- Two of these, one on each side, carry an air cylinder so that it can rock through about 35 degrees.
- Datum: side face of the block screwed to the cylinder, measured outward along the rocking axis.
- The aluminium block has a 19.75 mm seat, 4 mm deep, and behind it an M16 thread. The part is fixed there and turns with the block. It must not touch the cylinder's collar, 25 mm behind the seat's bottom.
- A bush with a 20 mm bore sits in the frame from 1 to 16 mm. The part turns in it. The two bushes of a cylinder are in line to 0.2 mm.
- It must leave 1 mm of end play beyond the bush, and must not slip out of it.
- Load: 1.76 kN across the axis at 7 bar.
- On the inner side a handle rail leaves 67 mm in front of the frame plate for bringing the part in.
- It is tightened with a spanner, in a dusty shop. 240 a year.

Bearing journal, fixing and head fit in one shoulder bolt, turned from C45 hexagon bar, so the 24 mm head needs no milling.

The shoulder is 19.7 mm in diameter and 21 mm long: 4 mm in the block's seat, 15 mm in the bush and 1 mm of play at each end. It is drawn tight on the bottom of the seat, so tightening does not pinch the bush. Tighten it to 50 N m and no more: that pulls with about 18 kN, which is 250 N/mm² on the aluminium under the shoulder and 140 N/mm² in the 13 mm relief. The 200 N m usual for an M16 bolt of class 8.8 would overload both. The seat takes the side load off the thread.

At the block's face the load gives 1,760 N x 8.5 mm = 15 N m, which is 20 N/mm² in the shoulder. Even if the 13 mm relief behind it had to carry the load alone, its far end, 16.65 mm from the load, would see 29 N m, or about 136 N/mm². With the 140 N/mm² from tightening that makes 276 N/mm². C45 bears that too, as it yields at about 305 N/mm².

The M16 thread, with its relief, is 24 mm long for a good hold in aluminium. With a 9 mm head the bolt is 54 mm long, and so passes between rail and frame.

The part in build123d (millimetres):

```python
"""Trunnion bolt. Its shoulder is drawn tight in the block, with thread locker; it turns with the block, in the frame's bush.

z = 0 is the head's underside, 17 mm outward from the block's side face; +z points outward.
"""

import math
from build123d import *

PLATE = 12
M16 = (16, 2)
PIN_D = 20
JOURNAL = PIN_D - 0.3  # play in the bush, as a cylinder's two bushes are in line only to 0.2
END_PLAY = 1
BLOCK_SPIGOT = 4
HEAD_AF, HEAD_T, HEAD_LAND, BOLT_THREAD, RELIEF_D, RELIEF_L = 24, 9, 23, 24, 13, 4.15  # trunnion bolts
TRUNNION_GRIP = PLATE + 3 + 2 * END_PLAY + BLOCK_SPIGOT

r, grip, end = JOURNAL / 2, TRUNNION_GRIP, -TRUNNION_GRIP - BOLT_THREAD
with BuildPart() as bolt:
    with BuildSketch(Plane.XZ):
        Polygon((0, 0), (0, end), (M16[0] / 2 - 1.5, end), (M16[0] / 2, end + 1.5), (M16[0] / 2, -grip - RELIEF_L), (RELIEF_D / 2, -grip - RELIEF_L), (RELIEF_D / 2, -grip), (r - 0.5, -grip), (r, 0.5 - grip), (r, 0), align=None)
    revolve(axis=Axis.Z)
    with BuildSketch():
        RegularPolygon(HEAD_AF / 2, 6, major_radius=False)
    extrude(amount=HEAD_T)
    with BuildSketch(Plane.XZ):
        Polygon((HEAD_LAND / 2, HEAD_T), (HEAD_LAND / 2 + 4, HEAD_T - 4 * math.tan(math.pi / 6)), (HEAD_LAND / 2 + 4, HEAD_T), align=None)
    revolve(axis=Axis.Z, mode=Mode.SUBTRACT)

result = bolt.part
```
